There is a finger trap on our positioner, and this small piece is to close it. The gap is between the back of a turning table and a fixed sheet guard over the drive's pinion.

Measure forward from the column and outward from the table's axis. The guard's front face is at 68 mm and the table's back at 77. Leave no more than 6 mm between table and guard, but never touch. The face is 500 mm wide, its top edge lies 357 mm below the axis, and it is hollowed out to 415 mm radius. Inside that, a ring turns at 410 mm radius. Fixture screws can stick out of the table's back to 70 mm. They sweep round with their inner edge at 442 mm radius.

The piece stays on the guard for good. Grinding dust and spatter reach it. 100 a year.

The open gap is 9 mm, and a guard brought forward everywhere would hit the screw ends at 70 mm. Only a strip beside their path can stand further out, and it must lie inside that path to bar the way to the pinion.

So the lip is a flat arc from 415 to 438 mm radius. The inner edge follows the guard's hollow and keeps 5 mm from the turning ring. The outer edge stays 4 mm inside the screws' 442 mm. The ends are trimmed to the guard's top edge and sides, so nothing overhangs the sheet.

At 4 mm thick it brings the guard forward to 72 mm and leaves 5 mm to the table. That is under the 6 mm limit, with room for the coating and some run-out.

The trap isn't fully closed. The lip keeps fingers from the pinion, but not from the screws. Outside it, from 438 mm radius to the table's rim at 500, the gap stays 9 mm, 3 mm over the limit. The screw ends pass 2 mm from the sheet, only 42 mm in from the rim, and can shear a finger there. No lip can cure that: to leave 6 mm it would have to stand at 71 mm, and the screws reach back to 70. A second arc outside their path, from 462 to 500 mm radius, would bring the gap at the rim to 5 mm. But it would be a piece of its own, and a finger could still reach the screws from the guard's sides.

The lead engineer has to choose. Either the table's eight outer fixture holes are tapped only 20 mm deep from the front, and the last 5 mm of its 25 mm stay at the 14 mm core, which the screw's thread can't pass. Then no end sticks out, and one lip from 415 to 500 mm radius can close the whole gap to 5 mm, but fixture screws may go in no more than 20 mm. Or the screws stay as they are, and the table turns only behind a closed gate that stops its drive when it is opened. Until that is settled, the table must not turn with anyone in reach of the guard.

It is laser cut from S235 plate and welded flat on the guard's face. One thickness does the job, so there is no bend and no screw to come loose beside the turning table.

The model, in CadQuery:

```python
"""Guard lip. The origin lies on the table's axis, with y up; z = 0 is the guard's front face, 68 mm forward of the column, and z points to the table."""

import math
import cadquery as cq

band_r = 432
lower_band_end = 55.5  # degrees below the level of the axis
guard_gap = 1
box_w = 500
box_drop = 780
box_throat_r, box_lip_r, box_lip_t = 415, 438, 4  # the lip leaves less than a finger's gap behind the faceplate, inside the outer fixture holes


def polar(radius, angle):
    return radius * math.cos(math.radians(angle)), radius * math.sin(math.radians(angle))


guard_outline = (
    cq.Workplane("XY", origin=(0, -box_drop, 0))
    .box(box_w, box_drop - polar(band_r, lower_band_end)[1] - guard_gap, box_lip_t, centered=(True, False, False))
)

lip = (
    cq.Workplane("XY")
    .circle(box_lip_r)
    .circle(box_throat_r)
    .extrude(box_lip_t)
    .intersect(guard_outline)
)

result = lip
```
